The port guide arm of our litter boat swings on a flexible plastic plate. Design the piece that joins arm and plate.

Datum O, in plan, is where the centre line of the arm's rails starts; heights are from the arm's middle. The arm runs forward and 28° outboard. Its two rails are 15 square, at 119.5 up and down, with a 1.5 mm mesh, 254 high, over their inboard faces. M5 holes go through rails and mesh at 20 and 195 from O in the upper rail, and at 20 and 110 in the lower.

The plastic plate is upright, fore and aft, and 254 high. Its outboard face is 15.2 inboard of O. It has two M6 holes 27 aft of O, at 100 up and down, and must be free to bend from 45 aft of O. Its middle is 92 aft.

In a collision that middle passes on 300 N, square to the plate. Water should still flow through the mesh. Fresh water; 100 a year.

Two flat faces 28° apart suggest one sheet with one bend. It is 5052, laser-cut and folded round an inside radius of 7.5, 1.5 times its thickness.

The short leg lies on the plastic plate and stops 43 aft of O, so it doesn't cover the part that bends. It keeps the full height of 254, to clamp the plate evenly. Beyond the bend a full-height sheet would blind the mesh. So from 26 along the arm it splits into two straps 32 wide, one on each rail. The upper is 215 long and the lower 130, each ending 20 past its last bolt. The inner corners are rounded to 5.

The straps' roots decide the thickness. They lie about 120 forward of the middle of the plastic plate, so 300 N makes 36 N m. Two straps of 32 x 5 have 267 mm³, which gives 135 MPa if they share it equally; the sheet yields near 190. At 3 mm they would see about 375.

It is painted against the water.

The part in CadQuery (millimetres):

```python
"""Port arm bracket, in the boat's coordinates: x to port (outboard), y aft, z up. Datum O is at x = 266, y = 233; the arm's middle is at z = 489."""

import math
import cadquery as cq

BRACKET = 5
MESH = 1.5
BRACKET_R = 1.5 * BRACKET  # inside radius
CLEAR = {3: 3.4, 4: 4.5, 5: 5.5, 6: 6.6, 8: 9}  # ISO 273 medium
ARM_ROOT = (266, 233)
ARM_ANGLE = 28
ARM_BOTTOM = 362
ARM_HEIGHT = 254
RAIL = 15
STRAPS, STRAP_WIDTH, STRAP_BOLT, STRAP_ROOT = (215, 130), 32, 20, 26  # top and bottom strap of the root bracket
FLEXURE_Y = 325
FLEXURE_HOLES = (130, 200)
ROOT_TAB = 276
X, Y = cq.Vector(1, 0, 0), cq.Vector(0, 1, 0)
RAIL_Z = (ARM_HEIGHT - RAIL) / 2
ARM_Z = ARM_BOTTOM + ARM_HEIGHT / 2


def sin(angle):
    return math.sin(math.radians(angle))


def cos(angle):
    return math.cos(math.radians(angle))


def tan(angle):
    return math.tan(math.radians(angle))


def corners(pitch):
    return [(a * pitch[0] / 2, b * pitch[1] / 2) for a in (1, -1) for b in (1, -1)]


ARM_WAY, ARM_OUT = cq.Vector(sin(ARM_ANGLE), -cos(ARM_ANGLE), 0), cq.Vector(cos(ARM_ANGLE), sin(ARM_ANGLE), 0)
STRAP_BOLTS = [(u, way * RAIL_Z) for length, way in zip(STRAPS, (1, -1)) for u in (STRAP_BOLT, length - STRAP_BOLT)]


def on_arm(along, out=0):
    return cq.Vector(*ARM_ROOT, ARM_Z) + ARM_WAY * along + ARM_OUT * out


BRACKET_FACE = -RAIL / 2 - MESH - BRACKET  # inboard face of the arm's bracket, from the rails' middle
BRACKET_KNEE = on_arm(-6, BRACKET_FACE)
FLEXURE_X = BRACKET_KNEE.x  # the flexure's outboard face

# the bent sheet, seen from above
inside_knee = BRACKET_KNEE + X * BRACKET + Y * (BRACKET * tan(ARM_ANGLE / 2))
outline = [
    cq.Vector(FLEXURE_X, ROOT_TAB, ARM_Z),
    BRACKET_KNEE,
    on_arm(STRAPS[0], BRACKET_FACE),
    on_arm(STRAPS[0], BRACKET_FACE + BRACKET),
    inside_knee,
    cq.Vector(FLEXURE_X + BRACKET, ROOT_TAB, ARM_Z),
]
part = (
    cq.Workplane("XY", origin=(0, 0, ARM_BOTTOM))
    .polyline([(p.x, p.y) for p in outline])
    .close()
    .extrude(ARM_HEIGHT)
    .edges(cq.selectors.NearestToPointSelector(BRACKET_KNEE.toTuple()))
    .fillet(BRACKET_R + BRACKET)
    .edges(cq.selectors.NearestToPointSelector(inside_knee.toTuple()))
    .fillet(BRACKET_R)
)

# the gap between the straps
face = cq.Plane(on_arm(0, BRACKET_FACE), ARM_WAY, ARM_OUT * -1)
inner, far = ARM_HEIGHT / 2 - STRAP_WIDTH, STRAPS[0] + 10
fork = (
    cq.Sketch()
    .polygon([
        (STRAP_ROOT, inner),
        (STRAP_ROOT, -inner),
        (STRAPS[1], -inner),
        (STRAPS[1], -far),
        (far, -far),
        (far, inner),
        (STRAP_ROOT, inner),
    ])
    .vertices("<X")
    .fillet(5)
)
part = part.cut(cq.Workplane(face).placeSketch(fork).extrude(-BRACKET))

# bolt holes to the arm and to the flexure
part = part.cut(cq.Workplane(face).pushPoints(STRAP_BOLTS).circle(CLEAR[5] / 2).extrude(-BRACKET))
part = part.cut(
    cq.Workplane("YZ", origin=(FLEXURE_X, FLEXURE_Y, ARM_Z))
    .pushPoints(corners(FLEXURE_HOLES)[2:])
    .circle(CLEAR[6] / 2)
    .extrude(BRACKET)
)

result = part
```
